- Job: one of six uprights that hold the two round body plates of a walking robot apart and together.
- Plates: 5 mm thick, inner faces 145 mm apart, each with a 4.5 mm hole on the post's axis. The post has to locate both plates to each other.
- Outside each plate there is room for a standard M4 self-locking nut, 5 mm high.
- A motor on a swinging leg passes 4.7 mm from the post's axis at its end stop.
- Load: a leg can push the upper plate sideways with 157 N, shared by the six posts, and lift it with 75 N.
- Indoors, dry. Five a year; the sixth is the same but painted red.

The passing motor limits the post to less than 9.4 mm across, so I want a stiff material in a thin bar: 7 mm mild steel, turned. If the posts alone resist the side push, each takes 26 N, and 26 × 72.5 = 1.9 N m at its ends. That is 56 MPa in a 7 mm round.

The shoulders stand 145 mm apart and set the gap. Beyond each one a 4.48 mm spigot, 3 mm long, locates the plate in its 4.5 mm hole. Then come a 3 mm relief and an M4 thread that ends 11.5 mm from the shoulder. The thread starts 4.2 mm out, inside the 5 mm plate, so the nut can pull down fully.

At 1 kN of nut tension the relief carries 141 MPa, and the shoulder tips over its rim only at 1,000 × 3.5 = 3.5 N m. That covers the 1.9 N m.

The part in build123d (millimetres):

```python
"""Post."""

from build123d import *

LOCATE = 0.02  # clearance of a spigot that locates
EDGE = 0.3
FLOOR_Z = -11
ROOF_Z = 134
POST_D = 7
POST_END = 11.5
POST_SPIGOT, POST_RELIEF = (4.5, 3), (3, 1.2)  # diameter and length
UP = (Align.CENTER, Align.CENTER, Align.MIN)


def barrel_of(d, z0, z1, mode=Mode.ADD):
    with Locations((0, 0, min(z0, z1))):
        Cylinder(d / 2, abs(z1 - z0), align=UP, mode=mode)


def rims(part, *where):
    """The circular edges about the axis, each given as (diameter, z)."""
    return [e for e in part.edges().filter_by(GeomType.CIRCLE) for d, z in where if abs(e.radius - d / 2) < 1e-4 and (e.arc_center - Vector(0, 0, z)).length < 1e-4]


half, (spigot, spigot_length), (relief, relief_length) = (ROOF_Z - FLOOR_Z) / 2, POST_SPIGOT, POST_RELIEF
with BuildPart() as part:
    barrel_of(POST_D, -half, half)
    for way in (-1, 1):
        barrel_of(spigot - LOCATE, way * half, way * (half + spigot_length))
        barrel_of(relief, way * half, way * (half + POST_END))
        barrel_of(4, way * (half + spigot_length + relief_length), way * (half + POST_END))
        chamfer(rims(part, (4, way * (half + POST_END))), 0.5)
        chamfer(rims(part, (spigot - LOCATE, way * (half + spigot_length))), EDGE)

result = part.part
```
